A forklift's control box hangs between two legs of rectangular steel tube. Its M6 screws pass right through the tube, and tightening them would squash it. This small part takes the clamping force instead.

- Tube: 30 mm across in the screw's direction, walls 3 mm.
- The outer wall has an 8.8 mm hole, the inner wall a 6.5 mm one.
- The button head, 10.5 mm across, must end up tight on this part, level with the tube's outside.
- Clamping force: 3.5 kN per screw.
- It is pushed in from outside, with the leg already painted.
- Wet and cold surroundings.
- Twelve per truck, 2,400 a year.

The different holes in the two walls suggest the shape: a plain tube that slips through the outer wall and lands on the inside of the inner one. From there to the outside of a bare tube of exact size, under the screw's head, is 30 - 3 = 27 mm.

A sleeve of just that length is too short for the real leg. The head overlaps the rim of the 8.8 mm hole by 0.85 mm all round, so 0.1 mm of paint, a tube a little over size or an inner wall a little thin can stop it on the wall and leave the sleeve loose. I therefore make it 0.3 mm longer, 27.3 mm. On a tube of exact size the head then stands 0.2 mm off the paint, and the sleeve still presses the inner wall against the box. A deeper tube eats into that 0.2 mm, so the delivered tube must be measured from its bare outside to the inside of the inner wall before the sleeves are turned. If the greatest depth found is over 27 mm, the length goes up by the same amount.

An outside diameter of 8.5 mm passes the bare 8.8 mm hole with 0.3 mm to spare, or about 0.1 mm once 0.1 mm of paint lines the hole, and 6.5 mm inside clears an M6 screw. The ring between has 23.6 mm², so 3.5 kN presses it with 148 MPa. S235 holds that, but not the full preload of a strong M6 screw, so the tightening torque has to be kept to the stated force.

Two square ends would suit sawn tube, but 8.5 mm outside and 6.5 mm inside is no stock size of precision tube, and 2,400 a year use only about 70 m, too little to have it drawn specially. I turn it from bar on an automatic lathe, drill it, part it off to length, tumble off the burrs and zinc-plate it.

The part in OpenSCAD (millimetres):

```openscad
// Box sleeve.

$fn = 96;

tube = [50, 30, 3, 5];  // along, across, wall, corner
box_sleeve = [6.5, 8.5];  // bore, outside
sleeve_proud = 0.3;  // it stands this far out of the bare tube, so that the screw's head clears the paint
eps = 0.01;

module ring(bore, outside, width) {
    difference() {
        cylinder(d = outside, h = width);
        translate([0, 0, -eps])
            cylinder(d = bore, h = width + 2 * eps);
    }
}

ring(box_sleeve[0], box_sleeve[1], tube[1] - tube[2] + sleeve_proud);
```
